We need the floor of a winch's control box, 4,000 a year. It carries the switchgear, closes the plastic cover from below and gives the cover something to screw to.

Datum is the centre of the cover's rim: x across the vehicle, y to the rear, z up. Inside, the rim measures 183 x 129 mm with 11.5 mm corners, and the walls lean in by 2°. M5 cover screws enter 12 mm up, at x = 0 in front and x = ±58 behind.

Four solenoids of 230 g stand at x = ±43, y = ±29, each on two M5 screws 28 mm either side in x. A fuse holder has screws at x = ±22, y = 0. All ten go on into a shelf below, whose rear edge is at y = 37. Four 10 mm cables at 12 mm pitch and one thin wire leave downward at the rear, in a rubber grommet moulded to suit your opening. Rain that gets in must drain.

The shelf below carries the weight, so the tray can be thin: 2 mm DC01, laser-cut, bent and zinc plated.

Its floor is 182 x 128 mm, which leaves 0.5 mm to the cover all round. That keeps out most dirt and still drops in easily.

For the cover screws I bend up three lips, leaning 2° inward like the walls so that they lie flat against them. One runs along the front; two short ones stand at the rear, from x = 38 to 76 on each side. They rise about 20 mm, so the 6.4 mm holes for M5 clinch nuts, 12 mm up, are well clear of the bends.

Between the rear lips is a notch 52 mm wide and 18 mm deep for the cables. It ends at y = 46, behind the shelf, and being open at the edge it lets the grommet slide in with the cables already in place.

The 2 mm slots that relieve the bends also drain the box.

The part in CadQuery (millimetres):

```python
"""Solenoid tray. The floor fills the cover's rim, z = 0; the bend reliefs drain it."""

import cadquery as cq
from math import cos, radians, sin, tan

BOX_Z = 168
BOX_L = 188
BOX_W = 134
BOX_R = 11
BOX_WALL = 2.5
BOX_DRAFT = 2
BOX_SCREW_Z = 180
REAR_SCREW_X = 58
TRAY_T, TRAY_PLAY, TRAY_LIP, LIP_IN, LIP_OUT = 2, 0.5, 16, 38, 76
NOTCH_W = 52
NOTCH_H = 18
NOTCH_R = 8
SOLENOID_X = 43
SOLENOID_Y = 29
SOLENOID_FEET = 28
FUSE_FEET = 22
SOLENOIDS = [(-SOLENOID_X, -SOLENOID_Y), (SOLENOID_X, -SOLENOID_Y), (-SOLENOID_X, SOLENOID_Y), (SOLENOID_X, SOLENOID_Y)]


def polar(radius, angle):
    return radius * cos(radians(angle)), radius * sin(radians(angle))


def bent(plane, t, radius, angle, leg):
    """Section of sheet that leaves the origin along +x, its outer face on y = 0, and bends toward +y."""
    outer = radius + t
    end = angle - 90

    def at(r, a, along=0):
        x, y = polar(r, a)
        dx, dy = polar(along, end + 90)
        return x + dx, outer + y + dy

    return (
        cq.Workplane(plane)
        .moveTo(0, 0)
        .threePointArc(at(outer, end - angle / 2), at(outer, end))
        .lineTo(*at(outer, end, leg))
        .lineTo(*at(radius, end, leg))
        .lineTo(*at(radius, end))
        .threePointArc(at(radius, end - angle / 2), (0, t))
        .close()
    )


def box_wall(x, side):
    """Where a cover screw meets the front (side -1) or rear wall; z points out."""
    height = BOX_SCREW_Z - BOX_Z
    draft = radians(BOX_DRAFT)
    return cq.Plane(
        origin=(x, side * (BOX_W / 2 - height * tan(draft)), height),
        xDir=(1, 0, 0),
        normal=(0, side * cos(draft), sin(draft)),
    )


BOX_SCREWS = [(0, -1), (-REAR_SCREW_X, 1), (REAR_SCREW_X, 1)]
TRAY_FEET = [(x + side * SOLENOID_FEET, y) for x, y in SOLENOIDS for side in (-1, 1)] + [(-FUSE_FEET, 0), (FUSE_FEET, 0)]
TRAY_EDGE = BOX_W / 2 - BOX_WALL - TRAY_PLAY

outer, inside = 2 * TRAY_T, BOX_WALL + TRAY_PLAY
flat = BOX_W / 2 - (BOX_WALL + outer) / cos(radians(BOX_DRAFT)) - outer * tan(radians(BOX_DRAFT))
lips = [(-1, 0, 2 * LIP_OUT), *[(1, side * (LIP_IN + LIP_OUT) / 2, LIP_OUT - LIP_IN) for side in (-1, 1)]]  # front or rear, middle, length

# Cable exit in the tray's rear edge
notch = (
    cq.Workplane("XY")
    .center(0, TRAY_EDGE - NOTCH_H / 2)
    .rect(NOTCH_W, NOTCH_H)
    .extrude(TRAY_T)
    .edges("|Z and <Y")
    .fillet(NOTCH_R)
)
feet = cq.Workplane("XY").pushPoints(TRAY_FEET).circle(5.5 / 2).extrude(TRAY_T)

tray = (
    cq.Workplane("XY")
    .rect(BOX_L - 2 * inside, BOX_W - 2 * inside)
    .extrude(TRAY_T)
    .edges("|Z")
    .fillet(BOX_R + 3 - inside)
    .cut(notch)
    .cut(feet)
)

for side, x, length in lips:
    edge = cq.Workplane("XY", origin=(x, side * (flat + outer), 0))
    tray = tray.cut(edge.rect(length, 2 * outer).extrude(TRAY_T))
    reliefs = (
        edge.pushPoints([(-(length + TRAY_T) / 2, 0), ((length + TRAY_T) / 2, 0)])
        .slot2D(2 * outer + 2 * TRAY_T, TRAY_T, 90)
        .extrude(TRAY_T)
    )
    tray = tray.cut(reliefs)

for side, x, length in lips:
    plane = cq.Plane(origin=(x, side * flat, 0), xDir=(0, side, 0), normal=(side, 0, 0))
    tray = tray.union(bent(plane, TRAY_T, TRAY_T, 90 + BOX_DRAFT, TRAY_LIP).extrude(length / 2, both=True))

for place in BOX_SCREWS:
    tray = tray.cut(cq.Workplane(box_wall(*place)).circle(6.4 / 2).extrude(-6))

result = tray
```
